We need a watertight lid for a small polycarbonate water tank, 50,000 a year. It also lets the user fill the tank and see the level through the housing above.

Datum: middle of the tank's length (x), the line through window and filler (y), the tank's rim (z).

- Rim: x = ±64, y = -16 to +12, wall 2 mm. The wall at +y leans in below the rim, 30° from upright, so it is 2.3 mm wide at the rim.
- Housing window: 72 x 19 mm with round ends, centred at x = 27. The housing's outer face falls from z = 12 to 8 across it, towards +y.
- Filler: a soft stopper of 9.1 mm at x = -30, with its shoulder at z = 5.5, inside a 13 mm hole in the housing.
- Foam rings, 2.5 mm thick and 2.4 mm wide, lie round window and filler under housing faces at z = 3.7. Squeeze them by about a fifth.

No wet glue, please: the line can't wait for it.

The tank is polycarbonate, so a lid of the same plastic can be welded to it by ultrasound, and it is clear enough to show the level. It is injection moulded.

A ridge 0.5 mm wide and 0.3 mm high runs round the underside over the middle of the tank's wall, or 0.4 mm inside it on the leaning side, and melts to make the joint. A rim just inside the wall centres the lid lengthwise for welding. Across the tank it stands 0.1 mm off the wall at -y but 0.65 mm off the leaning one, and the neck has only 0.2 mm round it in the housing, so the welding fixture must hold the lid towards -y.

The plate is 1.7 mm thick. Once welded, its top lies at z = 1.7, which leaves 2.0 mm for the 2.5 mm foam: a squeeze of 20%.

The window is a hollow dome that rises through the housing and ends 0.3 mm below its curved face once welded, so water can stand behind it. Its roof is 2 mm thick, and its edge is set 0.5 mm lower. It is 71.5 x 18.5 mm at its foot, which leaves just over 0.25 mm a side in the housing's window. At 71.9 x 18.9 mm it would have under 0.1 mm: too little for the scatter of two mouldings and a weld, and the housing could jam on it.

The filler neck is 12.6 mm across, to pass the 13 mm hole. Its 8.6 mm bore squeezes the 9.1 mm stopper, and a lead-in guides it.

The part in FreeCAD (millimetres):

```python
"""Front tank lid. With the level window and the filler neck.

The brief's datum lies at (0, 100, 55) here. The lid is drawn before welding, 0.3 above its final place.
"""

import math
import FreeCAD as App
import Part
from FreeCAD import Vector

WALL = 2
DRAFT = 1
COVE = WALL / 2
ROOT = WALL / 4
WELD_W = 0.5
WELD_H = 0.3
BODY = 240
RIM_Z = 60
DOME_HALF, DOME_RISE = 117.5, 10
DOME_SHAPE = {2: 0.15, 4: 0.35, 6: 0.5}  # power: share of the fall from crown to crease
WINDOW_X, WINDOW_Y, WINDOW_L, WINDOW_W = 27, 100, 72, 19  # the housing's
WINDOW_GAP = 0.25  # a side, between the housing's window and the lid's
NECK_X = -30
NECK_D = 8.6
NECK_Z = 60.5
SPILL_GASKET_W = 2.4
TANK_L = 128
TANK_IN = 84
TANK_OUT = 112
TANK_TOP = 55


def grown(outline, by):
    x0, x1, y0, y1, r = outline
    return x0 - by, x1 + by, y0 - by, y1 + by, None if r is None else r + by


def wire(outline, z):
    """Draws an outline (x0, x1, y0, y1, corner radius) at z; with None for the radius it is a slot along X."""
    x0, x1, y0, y1, r = outline
    if r is None:
        r, y = (y1 - y0) / 2, (y0 + y1) / 2
        corners = [(x1 - r, y, -90, 90), (x0 + r, y, 90, 270)]
    else:
        corners = [
            (x1 - r, y1 - r, 0, 90),
            (x0 + r, y1 - r, 90, 180),
            (x0 + r, y0 + r, 180, 270),
            (x1 - r, y0 + r, 270, 360),
        ]
    arcs = [Part.makeCircle(r, Vector(x, y, z), Vector(0, 0, 1), a0, a1) for x, y, a0, a1 in corners]
    edges = []
    for arc, following in zip(arcs, arcs[1:] + arcs[:1]):
        start = arc.valueAt(arc.LastParameter)
        end = following.valueAt(following.FirstParameter)
        edges += [arc, Part.makeLine(start, end)]
    return Part.Wire(edges)


def prism(outline, z0, z1, lean=DRAFT):
    """Extrudes the outline from z0 to z1; it narrows on the way by the draft angle."""
    if not lean:
        return Part.Face(wire(outline, z0)).extrude(Vector(0, 0, z1 - z0))
    taper = abs(z1 - z0) * math.tan(math.radians(lean))
    return Part.makeLoft([wire(outline, z0), wire(grown(outline, -taper), z1)], True, True)


def director(outline, z):
    """An energy director: a ridge round the outline, with its tip at z."""
    outer = prism(grown(outline, WELD_W / 2), z + WELD_H, z, 32)
    inner = prism(grown(outline, -WELD_W / 2), z + WELD_H, z, -32)
    return outer.cut(inner)


def level(part, z):
    return [e for e in part.Edges if abs(e.BoundBox.ZMin - z) < 1e-3 and abs(e.BoundBox.ZMax - z) < 1e-3]


def under_dome(lift=0):
    """All that lies under the housing's curved outer face, raised by lift."""
    half, deg = BODY * 0.51, 6

    def fall(i):
        # the control values of the dome's polynomial over -half to half
        total = 0
        for n, share in DOME_SHAPE.items():
            terms = sum((-1) ** (n - k) * math.comb(i, k) * math.comb(deg - i, n - k) for k in range(n + 1))
            total += share * (half / DOME_HALF) ** n * terms / math.comb(deg, n)
        return total

    steps = [half * (2 * i / deg - 1) for i in range(deg + 1)]
    poles = [
        [Vector(x, y, RIM_Z + DOME_RISE * (1 - fall(i) - fall(j)) + lift) for j, y in enumerate(steps)]
        for i, x in enumerate(steps)
    ]
    skin = Part.BSplineSurface()
    skin.buildFromPolesMultsKnots(
        poles, [deg + 1, deg + 1], [deg + 1, deg + 1], [0.0, 1.0], [0.0, 1.0], False, False, deg, deg
    )
    return skin.toShape().extrude(Vector(0, 0, -RIM_Z))


def domed(outline, z, lift, lean=DRAFT):
    """A drafted body that stands at z and ends in the dome's surface, raised by lift."""
    return prism(outline, z, RIM_Z + DOME_RISE + lift + 1, lean).common(under_dome(lift))


def window(by=0):
    length, width = WINDOW_L + 2 * by, WINDOW_W + 2 * by
    return WINDOW_X - length / 2, WINDOW_X + length / 2, WINDOW_Y - width / 2, WINDOW_Y + width / 2, None


def tank_mouth(inset):
    return -TANK_L / 2 + inset, TANK_L / 2 - inset, TANK_IN + inset, TANK_OUT - 1.6 * inset, max(3.5 - inset, 0.6)


lid = prism(tank_mouth(0), TANK_TOP + WELD_H, TANK_TOP + WALL)
lid = lid.fuse(prism(window(SPILL_GASKET_W - 0.1), TANK_TOP + WELD_H, TANK_TOP + WALL)).removeSplitter()
lid = lid.fuse(director(tank_mouth(WALL / 2), TANK_TOP))
locator = prism(tank_mouth(WALL + 0.1), TANK_TOP + WELD_H, TANK_TOP - 0.7, 0)
locator = locator.cut(prism(tank_mouth(WALL + 1.4), TANK_TOP + WELD_H, TANK_TOP - 0.7, 0))
lid = lid.fuse(locator)  # locates it for welding

lid = lid.fuse(domed(window(-WINDOW_GAP), TANK_TOP + WALL, -0.5)).removeSplitter()
feet = [
    e
    for e in level(lid, TANK_TOP + WALL)
    if e.BoundBox.XMin > WINDOW_X - WINDOW_L / 2 and e.BoundBox.XMax < WINDOW_X + WINDOW_L / 2
]
lid = lid.makeFillet(ROOT, feet)  # under the gasket
lid = lid.fuse(domed(window(-1.6), TANK_TOP + WALL, 0, 0.6)).removeSplitter()

room = domed(window(-WALL - 1.4), TANK_TOP - 1.2, -WALL)
crown_edges = [e for e in room.Edges if e.BoundBox.ZMin > TANK_TOP + WALL]
lid = lid.cut(room.makeFillet(COVE, crown_edges))

# the filler neck and its bore, with a lead-in
slope = math.tan(math.radians(DRAFT))
neck_h = NECK_Z - TANK_TOP - WALL
neck_r = NECK_D / 2 + WALL
neck = Part.makeCone(neck_r, neck_r - neck_h * slope, neck_h, Vector(NECK_X, WINDOW_Y, TANK_TOP + WALL))
lid = lid.fuse(neck).removeSplitter()
lead = 0.5
bore_r = NECK_D / 2
bore_end_r = bore_r - (NECK_Z - TANK_TOP) * slope
lid = lid.cut(Part.makeCone(bore_end_r, bore_r, NECK_Z - lead - TANK_TOP, Vector(NECK_X, WINDOW_Y, TANK_TOP)))
lid = lid.cut(Part.makeCone(bore_r, bore_r + lead, lead, Vector(NECK_X, WINDOW_Y, NECK_Z - lead)))

result = lid.removeSplitter()
Part.show(result)
```
